A track gearmotor has to hang inside a robot's hull, off the side plate. Datum: the axle's centre and the plate's inner face.

The axle carries a 46-tooth gear, module 1.5, from 2 to 22 mm off the plate. Behind it, a retaining ring of 45.5 mm diameter reaches to 24 mm, and the 40 mm hub to 27. The motor's pinion has 22 teeth and lies 51 mm from the axle, toward the hull's middle.

The motor's face is 34 mm off the plate. It is 62 mm in diameter, with a 40 mm boss and four M5 threads on a 50 mm circle. It weighs 2.6 kg and gives 15 N m, 22.5 at peak.

The plate has M5 clearance holes at 52 mm (±30 in height) and 84 mm (±20), and 5 mm dowel holes at 68 mm (±30.5). The floor is 39 mm below the axle. Quantity: 120 a year.

Gear centres must hold at 51 mm under a tooth force of 22.5 / 0.0165 = 1,360 N. Screws in clearance holes could let the mount shift by 0.25 mm, so two 5 mm dowels locate it and four M5 screws only clamp.

I mill it from one block of 6061-T6, which puts the motor's seat and the dowel holes in one rigid piece. An 11 mm plate carries the motor. A U-shaped wall 23 mm high joins it to the side plate, with legs 13 mm thick and a back of 16 mm. The U is open toward the axle, where the large gear enters.

The gears run 1 mm off the plate, so the motor's screw heads are sunk 6 mm. The plate stops 26.5 mm from the axle, 3.7 mm clear of the retaining ring. At 74 mm tall, the block stays 2 mm above the floor.

CAD program (build123d, mm):

```python
"""Motor mount. x runs from the axle toward the middle of the hull, y up, and z outward from the hull's lengthwise middle plane: the side plate's inner face lies at z = 140."""

import math
from build123d import *

HULL_HALF = 150
SIDE_T = 10
INSIDE_HALF = HULL_HALF - SIDE_T
GEAR_MODULE = 1.5
GEAR_TEETH = 46
PINION_TEETH = 22
GEAR_CENTRES = GEAR_MODULE * (GEAR_TEETH + PINION_TEETH) / 2
MOUNT_U, MOUNT_T = 106, 11
MOUNT_SCREWS, MOUNT_DOWELS, MOUNT_DOWEL = ((52, -30), (52, 30), (84, -20), (84, 20)), ((68, -30.5), (68, 30.5)), (5, 12)


class Sizes:
    """A set of named sizes."""

    def __init__(self, **sizes):
        self.__dict__.update(sizes)

    def but(self, **sizes):
        return Sizes(**{**vars(self), **sizes})


TRACK_MOTOR = Sizes(name="Track", d=62, head=66, can=110, boss=40, pcd=50, m=5, shaft=14, out=32, key=5, key_l=16)
PITCH = {3: 0.5, 4: 0.7, 5: 0.8, 6: 1, 8: 1.25, 10: 1.5, 16: 2, 17: 1, 22: 1, 30: 1.5}
CLEARANCE = {3: 3.4, 4: 4.5, 5: 5.5, 6: 6.6, 8: 9, 10: 11}
CAP_HEAD = {3: 5.5, 4: 7, 5: 8.5, 6: 10, 8: 13}  # ISO 4762
SNUG = 0.01
X = Vector(1, 0, 0)
Z = Vector(0, 0, 1)
BELOW = (Align.CENTER, Align.CENTER, Align.MAX)
CUT = Mode.SUBTRACT


def polar(r, degrees):
    return r * math.cos(math.radians(degrees)), r * math.sin(math.radians(degrees))


def circle_of(d, count, start=0):
    return [polar(d / 2, start + k * 360 / count) for k in range(count)]


def frame(origin, z=Z, x=None):
    return Plane(origin, x_dir=x, z_dir=z).location


def mouths(points, out):
    """Where holes begin or screw heads bear; each place has its z pointing out."""
    return [frame(p, out) for p in points]


def top(places, z):
    return mouths([(x, y, z) for x, y in places], Z)


def within(place, places):
    return [place * p for p in places]


def holes(places, d, depth):
    with Locations(*places):
        Cylinder(d / 2, depth, align=BELOW, mode=CUT)


def tapped(places, m, depth):
    """Blind threads, with the tap drill's hole below them."""
    holes(places, m, depth)
    holes(places, m - PITCH[m], depth + 2 * PITCH[m])


def passages(places, m, depth, sunk=0):
    """Clearance holes for screws, counterbored if sunk."""
    holes(places, CLEARANCE[m], depth)
    if sunk:
        holes(places, CAP_HEAD[m] + 0.5, sunk)


def outline(*corners):
    """A face from corners (x, y) or (x, y, radius)."""
    with BuildSketch() as sketch:
        area = sum(a[0] * b[1] - a[1] * b[0] for a, b in zip(corners, corners[1:] + corners[:1]))
        Polygon(*[c[:2] for c in (corners if area > 0 else corners[::-1])], align=None)
        for x, y, r in (c for c in corners if len(c) > 2):
            fillet(sketch.vertices().sort_by_distance((x, y, 0))[0], r)
    return sketch.sketch


def rectangle(x0, y0, x1, y1, r=None):
    return outline(*[(*c, r) if r else c for c in ((x0, y0), (x1, y0), (x1, y1), (x0, y1))])


def prism(shape, z0, z1, on=Plane.XY, mode=Mode.ADD):
    extrude(on.offset(z0).location * shape, z1 - z0, dir=on.z_dir, mode=mode)


def motor_seat(motor, face, thickness):
    """Takes a gearmotor's boss and four sunk screws; face is the side where the heads lie."""
    holes([face], motor.boss + 0.1, thickness)
    passages(within(face, top(circle_of(motor.pcd, 4, 45), 0)), motor.m, thickness, motor.m + 1)


plate = MOUNT_U + MOUNT_T
with BuildPart() as mount:
    prism(rectangle(26.5, -37, 92, 37, 6), MOUNT_U, INSIDE_HALF)
    prism(outline((20, -40), (45, -40), (45, -24), (76, -24, 7), (76, 24, 7), (45, 24), (45, 40), (20, 40)), plate, INSIDE_HALF, mode=CUT)
    motor_seat(TRACK_MOTOR, frame((GEAR_CENTRES, 0, plate), Z, X), MOUNT_T)
    tapped(top(MOUNT_SCREWS, INSIDE_HALF), 5, 13)
    holes(top(MOUNT_DOWELS, INSIDE_HALF), MOUNT_DOWEL[0] - SNUG, 9)

result = mount.part
```
